- Carries the glass code disc of a motor's encoder on the shaft's end. Datum: rear bracket's face z = 0, +z away from the motor.
- Shaft: stub 9.99 diameter, ending at z = 14, with an M4 thread; the hub seats on a shim whose top is at z = 2.
- Disc: bore 16.1, 38 outside, 1 thick, its front face at z = 15. It is nudged true, then glued.
- Reading mask 0.3 above the disc.
- Circuit board from z = 18.5 to 20.1, with a 13 mm centre hole.
- With the board on and running, the hub must be turned to zero from behind and held there while its M4 cap screw, head 7 across, is tightened.
- Up to 5,000 rpm at about 90 °C.
- 20,000 a year.

Setting the zero with the board in place means that the hub has to reach through it. A 12 mm nose passes the 13 mm hole and ends at z = 25. Two flats, 10 across and 4 long, start 0.9 mm beyond the board and take a spanner. The nose is bored 7.5 for the screw's head.

The bore is 10 H6 on the stub. A 3 mm floor takes the screw, and it lies 0.5 mm beyond the shaft's end, so the screw draws the hub on to its shim.

The disc rests on a 20 mm flange round a 16 mm seat, which leaves 0.1 mm in its bore for centring. Aluminium grows more than glass, so the glue is an elastic one.

Every diameter is concentric, so it is turned from 6061-T6; only the flats are milled.

CAD program (CadQuery, mm):

```python
"""Disc hub. With the board on and running, a spanner turns it to the encoder's zero and holds it while its screw is tightened."""

import cadquery as cq

M3 = 3
M4 = 4
CLEAR = {M3: 3.4, M4: 4.5}
STUB_D = 10
HUB_Z, HUB_D, HUB_FLANGE_D, HUB_FLANGE_T, DISC_SEAT_L, HUB_WALL = 2, 16, 20, 2, 2.5, 3
HUB_END, NOSE_D, NOSE_BORE, NOSE_AF, NOSE_FLATS_L = 25, 12, 7.5, 10, 4  # the nose stands through the board, with flats for a 10 mm spanner
DISC_Z = 15
HUB_SHOULDER = DISC_Z + DISC_SEAT_L
HUB_FLOOR = HUB_SHOULDER - HUB_WALL


def section(points):
    """Half of a round piece's section, as (radius, z)."""
    return cq.Workplane("XZ").polyline(points).close()


HUB_NOSE = [
    (NOSE_D / 2 - 0.3, HUB_END), (NOSE_D / 2, HUB_END - 0.3), (NOSE_D / 2, HUB_SHOULDER),
    (HUB_D / 2 - 0.3, HUB_SHOULDER), (HUB_D / 2, HUB_SHOULDER - 0.3), (HUB_D / 2, DISC_Z), (HUB_FLANGE_D / 2, DISC_Z)]
HUB_SHANK = [(HUB_D / 2 - 0.3, HUB_Z), (HUB_D / 2, HUB_Z + 0.3), (HUB_D / 2, DISC_Z - HUB_FLANGE_T), (HUB_FLANGE_D / 2, DISC_Z - HUB_FLANGE_T)]
HUB_BORE = [(STUB_D / 2 + 0.3, HUB_Z), (STUB_D / 2, HUB_Z + 0.3), (STUB_D / 2, HUB_FLOOR), (CLEAR[M4] / 2, HUB_FLOOR)]

hub = section(
    [*HUB_NOSE, *reversed(HUB_SHANK), *HUB_BORE, (CLEAR[M4] / 2, HUB_SHOULDER), (NOSE_BORE / 2, HUB_SHOULDER), (NOSE_BORE / 2, HUB_END)]
).revolve(360, (0, 0, 0), (0, 1, 0))
flats = (
    cq.Workplane("XY", origin=(0, 0, HUB_END))
    .pushPoints([(0, side * (NOSE_AF + NOSE_D) / 2) for side in (-1, 1)])
    .rect(NOSE_D, NOSE_D)
    .extrude(-NOSE_FLATS_L)
)

result = hub.cut(flats)
```
